- Keeps rain out of an electrical panel on an outdoor machine.
- The panel is an open-backed box of 1.5 mm sheet. Its rim faces a flat, painted aluminium wall.
- The rim's outline, from the middle of its lower edge: 55.5 mm to each side, straight up to 62 mm, sloping in to 33 mm at 124 mm, then up to 132 mm.
- Four screws on fixed pillars pull the panel in until its rim stands 3.5 mm from the wall.
- The wall reaches 57.5 mm to each side at the panel's lower part.
- The panel comes off for repairs, and the seal should stay in place.
- 100 a year.

A rim only 1.5 mm thick presses a narrow line, so the seal must be soft and still close up under light screws. Closed-cell foam does that and doesn't soak up water.

It is 5 mm thick. The pillars fix the gap at 3.5 mm, so the foam is squeezed by 30% whoever tightens the screws.

The frame follows the rim's outline and is 6 mm wide: 2 mm outside it and 4 mm inside. That leaves room for a panel that sits slightly off, and at the lower part the outer edge ends level with the wall's.

A sticky back holds it to the wall when the panel is taken off. Laser cutting makes the closed frame in one piece, with no joints at the corners to leak, and needs no cutting die.

CAD program (FreeCAD, mm):

```python
"""Panel gasket."""

import math
import FreeCAD as App
import Part
from FreeCAD import Vector

SHEET = 1.52
GASKET_T = 5
GASKET_OUT = 2
GASKET_IN = 4
PANEL_HALF, PANEL_KNEE, PANEL_NECK, PANEL_SHOULDER, PANEL_TOP = 55.5, 62, 33, 124, 132


def outline(corners):
    """A polygon; a corner's third number is its radius."""
    points = [Vector(c[0], c[1], 0) for c in corners]
    bends = []
    for i, point in enumerate(points):
        radius = corners[i][2]
        if radius <= 0:
            bends.append([point])
            continue
        back = (points[i - 1] - point).normalize()
        ahead = (points[(i + 1) % len(points)] - point).normalize()
        half_turn = (math.pi - back.getAngle(ahead)) / 2
        reach = radius * math.tan(half_turn)
        middle = point + (back + ahead).normalize() * (radius / math.cos(half_turn) - radius)
        bends.append([point + back * reach, middle, point + ahead * reach])
    edges = []
    for bend, following in zip(bends, [*bends[1:], bends[0]]):
        if len(bend) == 3:
            edges.append(Part.Arc(*bend).toShape())
        edges.append(Part.LineSegment(bend[-1], following[0]).toShape())
    return Part.Face(Part.Wire(edges))


def mirrored(half):
    """Corners of the right half, joined by those of the left."""
    return [*half, *[(-c[0], *c[1:]) for c in half[::-1]]]


SIDE_TURN = math.degrees(math.atan2(PANEL_HALF - PANEL_NECK, PANEL_SHOULDER - PANEL_KNEE))


def panel_outline(inset=0):
    """The panel seen from the front, with its whole edge moved in by so much.

    A corner whose radius comes to nothing stays sharp.
    """
    shift = inset * math.tan(math.radians(SIDE_TURN / 2))
    return outline(mirrored([(PANEL_HALF - inset, inset, -inset),
                             (PANEL_HALF - inset, PANEL_KNEE - shift, 2 * SHEET - inset),
                             (PANEL_NECK - inset, PANEL_SHOULDER - shift, SHEET + inset),
                             (PANEL_NECK - inset, PANEL_TOP - inset, -inset)]))


def make_panel_gasket():
    outer = panel_outline(-GASKET_OUT).extrude(Vector(0, 0, GASKET_T))
    inner = panel_outline(GASKET_IN).extrude(Vector(0, 0, GASKET_T))
    return outer.cut(inner)


result = make_panel_gasket()
Part.show(result)
```
